A folding camera drone needs 60,000 of these a year to hold its rear left rotor outdoors and swing 96° forward against the body. Datum: fold axis at the arm's underside, x towards the motor, z up. Body journals of 8 mm enter up to z 1.6 and down to z 12.4, between faces at z −0.1 and 13.8. A 34 N spring, 7.4 mm across, pushes up at z 9.8 round a 4 mm pin, whose snap ring rests at z 11; below z 4.2 a catch has two keys 2.6 mm wide, which reach up to 4.9 mm from the axis. The motor stands at x 91, z 4.4, on three M2 screws on a 12 mm circle; its 24 mm bell turns above z 8.7. A lamp enters a 22 mm bore from z −2 to 3. Five wires are laid in from above, under a cover with screws at x 17 and 61, and leave beside the hub on the body side. Loads are 4 N of lift and 0.05 N m.

Hub, beam, wire channel and motor cup come as one moulding in PA6-GF30, which is stiff enough for thin walls. The beam is a trough, open on top for the wires, with a 1.3 mm floor and sides of 1.2 to 2 mm. Its flanks are widest at z 8 and lean in above and below, so both mould halves draw.

The weakest place is the 10.6 mm neck, where the wires' notch cuts one side down to z 6. There 4 N x 84 mm on about 67 mm³ gives 5 MPa, so the notch can stay.

In the hub, 8.2 mm bores from both ends leave a 1.2 mm web between z 9.8 and 11. The spring pushes on one side of it and the snap ring rests on the other. Two keyways stop the catch from turning.

The motor's seat is 1.4 mm thick, with the lamp's bore below it. The cup's rim ends at z 8, 0.7 mm under the bell, and the beam's upper part stops about 0.5 mm from the bell's side.

The part in FreeCAD (millimetres):

```python
"""Rear left arm."""

import math
import FreeCAD as App
import Part
from FreeCAD import Vector

WALL = 1.4
THIN = 1.2
DRAFT, POST_DRAFT = 0.6, 1
LEAN, POST_LEAN = math.tan(math.radians(DRAFT)), math.tan(math.radians(POST_DRAFT))
ARM = 91
ARM_HALF, ARM_TAPER, ARM_LEAN, ARM_TOP = 6.8, 0.006, 0.7, 13.8
NECK, NECK_HALF, NECK_WALL, HUB_D, ARM_FLOOR, CHANNEL_START = 12, 5.3, 1.65, 12, 1.3, 7.4
REAR_CREASE, REAR_SLOPE, REAR_SEAT, REAR_CUP = 8, 0.3, 4.4, -2
CUP_D, CUP_BORE, BLEND_R = 24.8, 22, 5
COVER_SCREWS = (17, 61)
COVER_WELL = 2.8
HUB_BORE = 8.2
LEAD_IN = 0.3
PIN_D = 4
CAM_TOP = 3.6
WEB_Z = 9.8
KEY_R = 4.9
KEY_W = 2.6
RING_Z = WEB_Z + THIN
MOTOR_BOLTS = 6


def mirrored(half):
    """A whole outline from the corners of its right half."""
    return [*half, *[(-y, z) for y, z in reversed(half)]]


def oblong(x0, x1, y0, y1):
    return [(x0, y0), (x1, y0), (x1, y1), (x0, y1)]


def polar(r, angle):
    return r * math.cos(math.radians(angle)), r * math.sin(math.radians(angle))


def outline(points, z, inset=0.0):
    """A wire at height z through counterclockwise corners (x, y), with its sides moved in by inset."""
    spots, corners = [Vector(x, y, z) for x, y in points], []
    for k, spot in enumerate(spots):
        a = (spot - spots[k - 1]).normalize()
        b = (spots[(k + 1) % len(spots)] - spot).normalize()
        inward = Vector(-a.y - b.y, a.x + b.x, 0) * (1 / (1 + a.dot(b)))
        corners.append(spot + inward * inset)
    return Part.makePolygon([*corners, corners[0]])


def pad(points, root, tip, inset=0.0):
    """A pad or pocket with draft, widest at its root or mouth."""
    return Part.makeLoft([outline(points, root, inset), outline(points, tip, inset + abs(tip - root) * LEAN)], True, True)


def boss(spot, d, root, tip, lean=LEAN, seam=0):
    """A round boss or well with draft, d across at the root or mouth; seam is the angle of its seam line."""
    radii = [d / 2, d / 2 - abs(tip - root) * lean][::1 if tip > root else -1]
    base = Vector(*spot, min(root, tip))
    cone = Part.makeCone(*radii, abs(tip - root), base)
    cone.rotate(base, Vector(0, 0, 1), seam)
    return cone


def bore(spot, d, start, end):
    return Part.makeCylinder(d / 2, abs(end - start), Vector(*spot, min(start, end)))


def lead_in(spot, d, mouth, into):
    """The chamfer at a bore's mouth; into is the way the bore runs along z."""
    # the seam lies in the keyway
    return boss(spot, d + 2 * LEAD_IN + 0.2, mouth - 0.1 * into, mouth + (LEAD_IN + 0.1) * into, lean=1, seam=90)


def screw_post(spot, screw, root, tip, deep):
    """A post for a thread-forming screw, with a lead-in."""
    post = boss(spot, 2 * screw + 2 * abs(tip - root) * POST_LEAN + 0.05, root, tip, lean=POST_LEAN)
    into = math.copysign(1, root - tip)
    post = post.cut(boss(spot, 0.84 * screw, tip, tip + into * deep, lean=POST_LEAN))
    return post.cut(bore(spot, screw, tip, tip + into * 0.3))


CENTRE = (0, 0)
MOTOR_AXIS = (ARM, 0)
MOTOR_HOLES = [polar(MOTOR_BOLTS, a) for a in (180, 60, -60)]


def arm_half(u):
    return ARM_HALF - ARM_TAPER * (u - NECK)


def arm_top(u):
    return ARM_TOP - (u - NECK) * math.tan(math.radians(REAR_SLOPE))


def channel_plan(end):
    side = [(CHANNEL_START, NECK_HALF - NECK_WALL), (NECK + 0.6, NECK_HALF - NECK_WALL), (NECK + 2, arm_half(NECK) - 1.9), (end, arm_half(end) - 1.9)]
    return [(u, -half) for u, half in side] + [(u, half) for u, half in reversed(side)]


def beam():
    """The six-sided arm with its neck and hub. It flares into the cup."""
    stretch = 1.125  # the sides run past the top and bottom, which are then cut flat

    def section(u, half, lean):
        edge = half - lean * stretch
        low, high = [REAR_CREASE + (z - REAR_CREASE) * stretch for z in (0, min(arm_top(u), ARM_TOP))]
        points = [Vector(u, y, z) for y, z in mirrored([(edge, low), (half, REAR_CREASE), (edge, high)])]
        return Part.makePolygon([*points, points[0]])

    start = ARM - math.sqrt((CUP_D / 2 + BLEND_R) ** 2 - (arm_half(ARM - 13) + BLEND_R) ** 2)
    rows = ((0, NECK_HALF, 0.15), (NECK - 0.6, NECK_HALF, 0.15), (NECK + 0.6, arm_half(NECK + 0.6), ARM_LEAN), (start, arm_half(start), ARM_LEAN))
    straight = Part.makeLoft([section(*row) for row in rows], True, True)
    flare = [(run, BLEND_R - math.sqrt(BLEND_R ** 2 - run ** 2)) for run in (0, 1.1, 2.2, 3.3)] + [(4.6, 2.2)]
    flared = Part.makeLoft([section(start + run, arm_half(start) + out, ARM_LEAN) for run, out in flare], True, False, False, 8)

    side_view = [(-1, 0), (ARM, 0), (ARM, arm_top(ARM)), (NECK + 0.6, arm_top(NECK + 0.6)), (NECK - 0.6, ARM_TOP), (-1, ARM_TOP), (-1, 0)]
    envelope = Part.Face(Part.makePolygon([Vector(x, -10, z) for x, z in side_view])).extrude(Vector(0, 20, 0))
    body = straight.fuse(flared).common(envelope)
    body = body.fuse(boss(CENTRE, HUB_D, REAR_CREASE, 0)).removeSplitter()
    return body.fuse(boss(CENTRE, HUB_D, REAR_CREASE, ARM_TOP)).removeSplitter()


def arm_fittings():
    """Hinge bores with the spring's web between them, two keyways and wire notch."""
    cuts = []
    for mouth, floor, into in ((0, WEB_Z, 1), (ARM_TOP, RING_Z, -1)):
        cuts.append(boss(CENTRE, HUB_BORE, mouth, floor))
        cuts.append(lead_in(CENTRE, HUB_BORE, mouth, into))
    cuts.append(bore(CENTRE, PIN_D + 0.2, WEB_Z, RING_Z))
    cuts.append(pad(oblong(-KEY_W / 2, KEY_W / 2, -KEY_R, KEY_R), 0, CAM_TOP + THIN, inset=-0.12))
    # where the wires leave the arm, on the side that folds against the body
    cuts.append(pad(oblong(CHANNEL_START, NECK - 1, -7, -3), ARM_TOP + 0.5, 6, inset=0.15))
    return cuts


def make_rear_arm_left():
    arm = beam()
    arm = arm.cut(boss(MOTOR_AXIS, CUP_D + 0.3, ARM_TOP + 1, REAR_CREASE))
    arm = arm.cut(pad(oblong(ARM - 11.3, ARM, -10, 10), ARM_TOP + 1, REAR_CREASE))
    # the motor cup is widest at the arm's crease
    arm = arm.fuse(boss(MOTOR_AXIS, CUP_D, REAR_CREASE, REAR_CUP)).removeSplitter()

    leads = Part.makeBox(2.1, 5.2, 2, Vector(ARM - 10.5, -2.6, REAR_SEAT - 2))  # for the light's leads
    leads = leads.makeFillet(0.8, [e for e in leads.Edges if e.BoundBox.ZLength > 1])
    cuts = [
        pad(channel_plan(ARM - 12.7), ARM_TOP + 0.5, ARM_FLOOR),
        pad(oblong(ARM - 14, ARM - 9, -arm_half(ARM) + 1.9, arm_half(ARM) - 1.9), ARM_TOP + 0.5, REAR_SEAT),
        boss(MOTOR_AXIS, CUP_BORE, REAR_CREASE, REAR_SEAT, seam=180),  # the seam lies in the arm's channel
        boss(MOTOR_AXIS, CUP_BORE, REAR_CUP, REAR_SEAT - WALL),
        leads,
        *[bore((ARM + x, y), 2.2, REAR_SEAT - 2, REAR_SEAT) for x, y in MOTOR_HOLES],
        bore(MOTOR_AXIS, 5.2, REAR_SEAT - 2, REAR_SEAT),
        *arm_fittings(),
    ]
    for tool in cuts:
        arm = arm.cut(tool)
    for u in COVER_SCREWS:
        arm = arm.fuse(screw_post((u, 0), 1.7, ARM_FLOOR - 0.1, arm_top(u) - COVER_WELL, 5))
    return arm.removeSplitter()


result = make_rear_arm_left()
Part.show(result)
```
